- Holds the pin by which a latch keeps a cash drawer shut. The pin hangs down behind the drawer.
- Datum: pin centre, y towards the rear, z = 0 at the underside of the drawer's plastic floor.
- Fixed to that floor by four 3.5 mm screws at (±12, -64.5) and (±12, -48.5). The floor ends at y = -38.5.
- The pin has a 5 mm tail, to be secured in this part, and a 10 mm collar below it.
- The latch holds the pin back, towards the rear, with 20 N, about 10 mm below the floor.
- While closing, this part must also push a finger of the latch. Latched, the finger's face stands at y = 9.4, from x = -2.5 to 7.5 and from z = -5.7 to 2; it swings as it is pushed. The drawer can go 1.5 mm further in than latched before it meets its bumpers.
- From 15 mm behind the floor onwards, keep within x ±15.
- Indoors, 1,000,000 closings, 30,000 a year.

The job is a flat arm, so I blank it from 2.5 mm galvanised sheet in one compound die and tumble off the burrs. No bends means the pin's position in the part depends only on the die. On the drawer, the screws' play of 0.15 mm all round adds to that: the holes lie 14.4 mm from the middle of their pattern and the pin 56.5 mm, so it can sit up to 0.15 x 56.5 / 14.4 = 0.6 mm to either side.

The screwed end is 38 mm wide and lies under the floor. Behind the drawer it narrows over 12 mm to an arm 18 mm wide, well inside the ±15 mm allowed. The arm ends in a 9 mm radius about the pin's centre. A round end meets the swinging finger smoothly at any angle, and leaves 0.4 mm free once latched.

The pull bends the arm: 20 N x 8.5 mm to mid-thickness = 170 N·mm. Beside the 5.1 mm pin hole 12.9 mm of width is left, so 170 / (12.9 x 2.5² / 6) = 13 MPa. The pin's soft tail is riveted over on top. The screw holes are 3.8 mm.

The model, in CadQuery:

```python
"""Striker bracket. Screwed under the drawer's floor. Its round end swings the catch shut.

Here z = 0 is the bracket's underside, 2.5 mm below the underside of the floor."""

import cadquery as cq

PROUD = 2.5  # when shut, the drawer's y = 0 lies so far in front of the case's
REAR_Y = 264
CATCH_AT = cq.Vector(41, 300)
STRIKER_AT = CATCH_AT + cq.Vector(12, 0)
STRIKER_TAIL = 5
BRACKET_T, LUG_R = 2.5, 9
BRACKET_AT = STRIKER_AT + cq.Vector(0, PROUD)  # on the drawer
BRACKET_XS, BRACKET_YS = [STRIKER_AT.x + s * 12 for s in (-1, 1)], (238, 254)  # its screws

half, front, wall = BRACKET_XS[1] - BRACKET_AT.x + 7, BRACKET_YS[0] - 7 - BRACKET_AT.y, REAR_Y - BRACKET_AT.y
bracket = (
    cq.Workplane("XY")
    .moveTo(-LUG_R, 0)
    .lineTo(-LUG_R, wall + 12)
    .lineTo(-half, wall)
    .lineTo(-half, front)
    .lineTo(half, front)
    .lineTo(half, wall)
    .lineTo(LUG_R, wall + 12)
    .lineTo(LUG_R, 0)
    .threePointArc((0, LUG_R), (-LUG_R, 0))
    .close()
    .extrude(BRACKET_T)
    .edges("|Z")
    .filter(lambda e: e.Center().y < -1)
    .fillet(4)
    .faces(">Z")
    .workplane(origin=(0, 0, 0))
    .hole(STRIKER_TAIL + 0.1)
    .pushPoints([(x - BRACKET_AT.x, y - BRACKET_AT.y) for x in BRACKET_XS for y in BRACKET_YS])
    .hole(2 * 1.9)
)

result = bracket
```
